This is the panel that closes the top of a small robot's body and carries its lidar and motor controller. Datum is its centre, x forward, y left, in mm.

- Wall ring round it: 239 x 138 inside, corners R18. M3 screws from above at (72, ±59.5), (-19, ±59.5), (-110, ±12), into welded lugs that may be a few tenths off.
- Upper deck's nose: M3 from above at (94.5, ±40), threads in your panel; lifting at one end pulls up to 32 N on one of them.
- Lidar at (79, 0): three M2.5 from below, radius 21, at 60, 180 and 300 degrees; its plug, 9.9 x 4.5, faces down in the middle.
- Controller posts: M2.5 from below at x = -73.5 and -24.5, y = -36 and 22.
- Serial adapter below: M2 at (29 ± 6, ±17).
- Motor leads rise near (-65, ±48), with plugs 17.4 x 5.8; battery leads near (-88, 26). All need edge protection.

Indoor use, 1,000 a year.

Everything here is a hole pattern in a flat panel, so laser-cut aluminium 5052 is right, 2 mm thick, deburred and powder coated. The outline is 238 x 137 mm with R17.5 corners, 0.5 mm inside the wall.

The pull on a nose screw reaches the nearest wall screw about 30 mm away. On a 30 mm wide strip that is 32 x 30 / 20 = 48 MPa.

The six wall holes are 4 mm, to take up the lugs' scatter. The two nose holes are 4.2 mm, for self-clinching nuts. A 14 mm hole under the lidar passes its plug.

For the motor leads there are two slots, 32 x 12 mm. With a grommet 2 mm thick inside, 28 x 8 mm stays open, enough for the plugs. The battery leads get an 18 mm round hole, also with a grommet, which leaves 14 mm open. The hole is repeated on the other side. Rows of 2 mm slits on both sides of the front let warm air out of the body. A cross slot and a few small spare holes complete it.

The model, in build123d:

```python
"""Main deck."""

import math
from build123d import *

SIDES = (-1, 1)  # right, left
CLEAR = {2: 2.4, 2.5: 2.9, 3: 3.4, 4: 4.5}  # clearance holes, ISO 273 medium
WIDE_HOLE = 4  # for an M3 whose nut sits on a welded lug
CLINCH = {3: (4.2, 6.3, 1.5), 4: (5.4, 7.9, 2)}  # self-clinching nuts: hole, body, height
SHEET = 2  # thickness of the panel and of the wall
BODY_L = 243
BODY_W = 142
CORNER_R = 20
PANEL_GAP = 0.5  # all round, between the panel and the wall
LUG_HOLE = 9.5
SCREW_X, SCREW_Y = BODY_L / 2 - SHEET - LUG_HOLE, BODY_W / 2 - SHEET - LUG_HOLE
LEG_X, DECK_SCREW_X, TAIL_SCREW_Y = -19, 72, 12
DECK_SCREWS = [(DECK_SCREW_X, s * SCREW_Y) for s in SIDES]
FOOT_SCREWS = [(LEG_X, s * SCREW_Y) for s in SIDES] + [(-SCREW_X, s * TAIL_SCREW_Y) for s in SIDES]
GRILLE_X, GRILLE_Y, GRILLE_PITCH, GRILLE_W, GRILLE_SLITS = 40, 47, 6, 2, (12, 18, 24, 30, 24, 18, 12)
SIDE_SLOT_X, SIDE_SLOT_Y, SIDE_SLOT = -65, 48, (32, 12)
LEAD_HOLE_X, LEAD_HOLE_Y, LEAD_HOLE_D = -88, 26, 18
CROSS_SLOT_X, CROSS_SLOT = 14, (24, 6)
SPARE_HOLES = [(-26, 51, 3), (48, 19, 2.5)]  # x, y on both sides, diameter
NOSE_TAB_Y = 40
NOSE_SCREW_X = 94.5
NOSE_SCREWS = [(NOSE_SCREW_X, s * NOSE_TAB_Y) for s in SIDES]
LIDAR_X = 79
LIDAR_SCREW_R = 21
LIDAR_LEAD_HOLE = 14
LIDAR_HOLES = [(LIDAR_SCREW_R * math.cos(math.radians(a)), LIDAR_SCREW_R * math.sin(math.radians(a))) for a in (60, 180, 300)]
ADAPTER_X, ADAPTER_HOLES = 29, (12, 34)
BOARD_HOLES = (49, 58)
CONTROLLER_X = -49
CONTROLLER_Y = 4
CONTROLLER_HOLES_Y = -11
CONTROLLER_HOLES = [(e * BOARD_HOLES[0] / 2, CONTROLLER_HOLES_Y + s * BOARD_HOLES[1] / 2) for e in SIDES for s in SIDES]


def panel_outline():
    inset = SHEET + PANEL_GAP
    return RectangleRounded(BODY_L - 2 * inset, BODY_W - 2 * inset, CORNER_R - inset)


with BuildPart() as deck:
    with BuildSketch():
        panel_outline()
        with Locations(*DECK_SCREWS, *FOOT_SCREWS):
            Circle(WIDE_HOLE / 2, mode=Mode.SUBTRACT)
        for side in SIDES:
            for k, length in enumerate(GRILLE_SLITS):
                with Locations((GRILLE_X + (k - len(GRILLE_SLITS) // 2) * GRILLE_PITCH, side * GRILLE_Y)):
                    SlotOverall(length, GRILLE_W, rotation=90, mode=Mode.SUBTRACT)
            with Locations((SIDE_SLOT_X, side * SIDE_SLOT_Y)):
                SlotOverall(*SIDE_SLOT, mode=Mode.SUBTRACT)
            with Locations((LEAD_HOLE_X, side * LEAD_HOLE_Y)):
                Circle(LEAD_HOLE_D / 2, mode=Mode.SUBTRACT)
            for x, y, d in SPARE_HOLES:
                with Locations((x, side * y)):
                    Circle(d / 2, mode=Mode.SUBTRACT)
        with Locations(*NOSE_SCREWS):
            Circle(CLINCH[3][0] / 2, mode=Mode.SUBTRACT)
        with Locations((CROSS_SLOT_X, 0)):
            SlotOverall(*CROSS_SLOT, rotation=90, mode=Mode.SUBTRACT)
        with Locations((CONTROLLER_X, CONTROLLER_Y)), Locations(*CONTROLLER_HOLES):
            Circle(CLEAR[2.5] / 2, mode=Mode.SUBTRACT)
        with Locations((ADAPTER_X, 0)), GridLocations(*ADAPTER_HOLES, 2, 2):
            Circle(CLEAR[2] / 2, mode=Mode.SUBTRACT)
        with Locations((LIDAR_X, 0)):
            Circle(LIDAR_LEAD_HOLE / 2, mode=Mode.SUBTRACT)
            with Locations(*LIDAR_HOLES):
                Circle(CLEAR[2.5] / 2, mode=Mode.SUBTRACT)
    extrude(amount=SHEET)

result = deck.part
```
